A damper's polished rod needs a cover against grit that follows its stroke. The datum is the top of the lower spring seat's neck, at full droop.

- Top: hangs in a foam stop's groove, 32 mm across and 1.2 mm high, 172.5 mm up. Above the groove the foam is 37 mm across; its load face is 7 mm above the groove's lower side and must stay free.
- The first deep stroke moves the stop 18 mm up the rod for good.
- Bottom: slides on the neck, 56.4 mm across. A cone about 17 mm down stops it.
- Full bump: 93 mm remain between cone and top.
- Inside: a 53.5 mm cap on the damper. Outside: a spring with an 81.5 mm bore, which narrows from 189 mm up, to 55.5 mm at 212 mm.
- Air must get in and out.
- −30 to +80 °C, salt water, stones.
- 200,000 a year.

It must fold to less than half its length many times, so I choose a thermoplastic elastomer with an even 1 mm wall, injection moulded with round folds. Fourteen folds do the shortening. I estimate that it closes to 89 mm, 4 mm less than the room, which is to be tested.

The widest folds are about 70 mm across, inside the spring. Toward the top they taper to about 60 mm, for the spring's narrow end. The lower folds' roots leave 55 mm inside, past the cap. Between the two groups of folds lies a plain waist with two round lugs.

The top is sunk 5 mm and has a 32 mm hole that snaps into the groove. The foam's load face so stands 1 mm proud, which keeps the boot out of the bump load.

The cuff has three dents that centre it on the neck with 0.5 mm of play; air passes between them. The boot is 200 mm long, with twelve of its folds at 12.5 mm pitch, so that the cuff still reaches 3.5 mm down the neck at full droop after the stop has moved up. At 11 mm pitch the boot would be 18 mm shorter and its cuff would hang 14.5 mm clear. It could then swing off centre and come down on the neck's edge, where full bump leaves only 76 mm. Until the stop moves, the cone squeezes the boot by about 4.5 mm. The longer pitch adds no fold, so the closed length should stay near the 89 mm that is to be tested.

The 3.5 mm are this boot's weak point: if its folds take a set of more than that, the cuff leaves the neck again. So its free length is also to be tested, after long folding at 80 °C.

The model, in FreeCAD:

```python
"""Boot. Z = 0 is the cuff's lower edge, 3.5 mm below the top of the seat's neck at full droop, once the bump stop has moved up."""

from math import atan2, cos, radians, sin, tan
import FreeCAD as App
import Part
from FreeCAD import Vector

TUBE_D = 50
SHEET = 3
NECK_D = TUBE_D + 0.4 + 2 * SHEET  # slides over the tube before it is welded
BOOT_H = 200  # keeps the cuff on the neck after the bump stop has moved up
BOOT_WALL = 1
BOOT_HOLE, DISH_D, DISH_H = 32, 43, 5  # the top is sunk, to stay out of the bump load
CUFF_D, CUFF_H, DENTS, DENT_APEX, DENT_H, DENT_START = 66, 21, 3, 20, 16, 75
CUFF_PLAY = 0.5
FOLD_PITCH, FOLD_ROUND, FOLD_DEPTH, ROOT_R, ROOT_ROUND = 12.5, 2, 4, 28.5, 0.8  # FOLD_DEPTH: the least
LOWER_FOLD_Z, LOWER_FOLDS = 32.75, [34.5] * 5  # height of the first, and radii
UPPER_FOLD_Z, UPPER_FOLDS = 109.25, [35, 35, 33, 32, 31.5, 31, 30]
TOP_FOLDS = [(26.5, 188.5), (31.5, 192), (26, 195), (34, BOOT_H)]  # radius, height
WAIST_Z, LUG_R, LUG_AT, LUG_ROUND, LUGS = 96.5, 22, 9.5, 7, (205, 25)  # plain waist with round lugs

ORIGIN, Z_AXIS = Vector(0, 0, 0), Vector(0, 0, 1)


def rounded_line(points, radii, inset):
    """A line with rounded corners, moved to its left by an inset."""
    points = [Vector(x, 0, z) for x, z in points]
    ways = [(q - p).normalize() for p, q in zip(points, points[1:])]
    lefts = [Vector(-way.z, 0, way.x) for way in ways]
    start = points[0] + lefts[0] * inset
    edges = []
    for k, (corner, r) in enumerate(zip(points[1:-1], radii)):
        turn = 1 if lefts[k].dot(ways[k + 1]) > 0 else -1  # 1: to the left
        length = r * tan(ways[k].getAngle(ways[k + 1]) / 2)
        first = corner - ways[k] * length
        last = corner + ways[k + 1] * length
        centre = first + lefts[k] * (r * turn)
        middle = centre + (corner - centre).normalize() * (r - inset * turn)
        first = first + lefts[k] * inset
        last = last + lefts[k + 1] * inset
        edges += [Part.LineSegment(start, first).toShape(), Part.Arc(first, middle, last).toShape()]
        start = last
    end = points[-1] + lefts[-1] * inset
    return edges + [Part.LineSegment(start, end).toShape()]


def polar(r, bearing):
    return r * cos(radians(bearing)), r * sin(radians(bearing))


def boot_body(inset, below=0):
    """All within the boot's skin, less an inset (0: its outside, the wall: its inside), with the cuff run on below."""
    line, radii = [(CUFF_D / 2, -below), (CUFF_D / 2, CUFF_H)], [3]
    for first, folds in ((LOWER_FOLD_Z, LOWER_FOLDS), (UPPER_FOLD_Z, UPPER_FOLDS)):
        for k, r in enumerate(folds):
            z = first + k * FOLD_PITCH
            line += [(min(ROOT_R, r - FOLD_DEPTH), z - FOLD_PITCH / 2), (r + FOLD_ROUND / 2, z)]
            radii += [ROOT_ROUND, FOLD_ROUND]
        if folds is LOWER_FOLDS:  # the waist starts here
            line += [(ROOT_R, z + FOLD_PITCH / 2)]
            radii += [ROOT_ROUND]
    line += [*TOP_FOLDS, (DISH_D / 2 + 3, BOOT_H), (DISH_D / 2, BOOT_H - DISH_H), (0, BOOT_H - DISH_H)]
    radii += [ROOT_ROUND, FOLD_ROUND] * 2 + [FOLD_ROUND] * 2

    lug_h = LUG_ROUND - inset + 0.5  # to each side
    lug = Part.makeCylinder(LUG_R - inset, 2 * lug_h, Vector(0, 0, -lug_h))
    lug = lug.makeFillet(LUG_ROUND - inset, [e for e in lug.Edges if isinstance(e.Curve, Part.Circle)])

    # the dents centre the cuff on the seat's neck; the boot breathes between them
    slope = atan2(CUFF_D / 2, CUFF_D / 2 + 5 - DENT_APEX)
    apex = DENT_APEX - inset / sin(slope)
    far = CUFF_D / 2 + 5 + inset
    half = (far - apex) * tan(slope)
    dent_h = below + DENT_H + inset
    neck = Part.makeCylinder(NECK_D / 2 + CUFF_PLAY + BOOT_WALL - inset, dent_h, Vector(0, 0, -below))
    neck = neck.rotated(ORIGIN, Z_AXIS, 180)
    corners = [Vector(apex, 0, -below), Vector(far, -half, -below), Vector(far, half, -below)]
    dent = Part.Face(Part.makePolygon(corners + corners[:1])).extrude(Vector(0, 0, dent_h)).cut(neck)
    dent = dent.makeFillet(3 + inset, [e for e in dent.Edges if e.BoundBox.ZLength > dent_h / 2])
    top = max(dent.Faces, key=lambda face: face.CenterOfMass.z)
    dent = dent.makeFillet(2.5 + inset, top.Edges)

    closing = Part.makePolygon([
        Vector(0, 0, BOOT_H - DISH_H - inset),
        Vector(0, 0, -below),
        Vector(CUFF_D / 2 - inset, 0, -below),
    ])
    profile = Part.Wire(rounded_line(line, radii, inset) + closing.Edges)
    body = Part.Face(profile).revolve(ORIGIN, Z_AXIS, 360)
    for k in range(DENTS):
        body = body.cut(dent.rotated(ORIGIN, Z_AXIS, DENT_START + k * 360 / DENTS))
    for bearing in LUGS:
        turned = lug.rotated(ORIGIN, Z_AXIS, bearing + 180)  # keeps the lug's seam inside the body
        body = body.fuse(turned.translated(Vector(*polar(LUG_AT, bearing), WAIST_Z)))
    return body


hole = Part.makeCylinder(BOOT_HOLE / 2, BOOT_H)

result = boot_body(0).cut(boot_body(BOOT_WALL)).cut(hole)
Part.show(result)
```
